Once a day a finger must push a watch's date on. Your part is the wheel that carries this finger round.

It turns on a fixed steel post; heights are from the post's shoulder.
- Post: 1.6 mm across, shoulder 2.6 mm. A screw head, 2.2 mm across, closes it at 1.01 mm. The wheel must stay free between them.
- Local hour wheel: 18 teeth, module 0.3, 20 degrees, no shift, from 0.15 to 0.45 mm, two turns a day, axis 8.1 mm away.
- Corrector wheel: the same teeth, from 0.05 to 0.55 mm, also 8.1 mm away. It drives your wheel when the hour is reset.
- Finger: 0.3 mm thick, bore 2.2 mm, to be held fast with its underside at 0.65 mm.
- Date star: starts 0.65 mm up and covers everything beyond 1.8 mm from your axis on its side.
- Pocket: 12 mm across, floor 0.25 mm below the shoulder.

Forces stay below 1 N. Make 300 a year.

Half the speed of an 18-tooth wheel takes 36 teeth, and both neighbours then mesh at 8.1 mm. The wheel is 11.4 mm across and its teeth 0.3 mm thick, level with the hour wheel. That leaves 0.2 mm below the date star while the wheel sits level, and 0.11 mm when it tilts, as reckoned below.

With forces this low brass does, and it runs well on the steel post. The piece is turned and hobbed.

The hub is 2.6 mm across and ends at 0.65 mm, as a shoulder for the finger. Above it a 2.21 mm seat takes the finger's 2.2 mm bore as a press fit, so the finger can be set to any angle before it is pressed home. The seat stops at 0.98 mm, just proud of the finger.

In all the wheel is 0.98 mm long in a space of 1.01 mm, so the screw can be tightened on the post and leave 0.03 mm of end play. The play must be this small, for it lets the wheel tilt between the shoulder's edge on one side and the screw head's on the other, 2.4 mm apart, and the bore is too loose to prevent it. A hub that starts at 0.03 mm and a seat flush with the finger, at 0.95 mm, would leave 0.09 mm and a tilt of 0.09 / 2.4 = 0.0375. The tooth tips would then rise to 0.42 + 7.0 x 0.0375 = 0.68 mm and rub on the date star, which starts at 0.65 mm. So the hub starts at 0, right on the shoulder. The tilt is then 0.03 / 2.4 = 0.0125 at most, and the tips stay below 0.54 mm. The bore is 1.65 mm, 0.05 over the post, because pressing on the finger closes it a little.

The part in CadQuery (millimetres):

```python
"""Date driver. Heights count from the outside of the watch's back; the post's shoulder is at z = 6.1."""

from math import acos, cos, degrees, pi, radians, sin, tan
import cadquery as cq

TIGHT = 0.01
SHAKE = 0.03
HEIGHT = 13.13
FLOOR_Z = 5.6
FACE = 0.3
LEVEL = [FLOOR_Z + z for z in (0.15, 0.65, 1.15, 1.75, 2.35)]  # undersides of the watch's layers of wheels; these teeth lie in the second
MODULE, BACKLASH, PRESSURE = 0.3, 0.03, 20
SEAT = 2.2
HUB = 2.6
STUD = 1.65


def polar(r, angle):
    return r * cos(radians(angle)), r * sin(radians(angle))


class Gear:
    """Teeth from z0 to z1, a bore, and hubs as (diameter, from, to)."""

    def __init__(self, teeth, shift, z0, z1, bore, hubs, module=MODULE, backlash=BACKLASH, topped=0):
        self.teeth, self.shift = teeth, shift
        self.z0, self.z1 = z0, z1
        self.bore, self.hubs = bore, hubs
        self.module, self.backlash, self.topped = module, backlash, topped

    @property
    def tip(self):
        return self.module * (self.teeth / 2 + 1 + self.shift) - self.topped

    def half_tooth(self, r):
        a, pitch_d = radians(PRESSURE), self.module * self.teeth
        b = acos(min(1, pitch_d / 2 * cos(a) / r))
        thick = self.module * (pi / 2 + 2 * self.shift * tan(a)) - self.backlash
        return degrees(thick / pitch_d + tan(a) - a - tan(b) + b)


def level(k):
    return LEVEL[k], LEVEL[k] + FACE


DRIVER_SEAT = LEVEL[1] - 0.15
# The hub stands on the post's shoulder and the seat ends SHAKE below the screw head; more play would tilt the teeth into the date star
DATE_DRIVER = Gear(36, 0, *level(1), STUD, [(HUB, DRIVER_SEAT, LEVEL[2]), (SEAT + TIGHT, LEVEL[1], level(2)[1] + SHAKE)])


def rod(d, z0, z1):
    return cq.Workplane("XY", origin=(0, 0, z0)).circle(d / 2).extrude(z1 - z0)


gear = DATE_DRIVER

root = gear.tip + gear.topped - 2.25 * gear.module
start = max(root + 0.05, gear.module * gear.teeth / 2 * cos(radians(PRESSURE)))  # where the involute begins
foot = gear.half_tooth(start)
pitch = 360 / gear.teeth

outline = cq.Workplane("XY", origin=(0, 0, gear.z0)).moveTo(*polar(root, -foot))
for i in range(gear.teeth):
    turn = i * pitch
    up, down = [
        [polar(r, turn + side * gear.half_tooth(r)) for r in (start, (start + gear.tip) / 2, gear.tip)]
        for side in (-1, 1)
    ]
    outline = (
        outline.lineTo(*up[0])
        .threePointArc(up[1], up[2])
        .lineTo(*down[2])
        .threePointArc(down[1], down[0])
        .lineTo(*polar(root, turn + foot))
        .threePointArc(polar(root, turn + pitch / 2), polar(root, turn + pitch - foot))
    )
piece = outline.close().extrude(gear.z1 - gear.z0)

for hub in gear.hubs:
    piece = piece.union(rod(*hub))
piece = piece.cut(rod(gear.bore, 0, HEIGHT))

result = piece
```
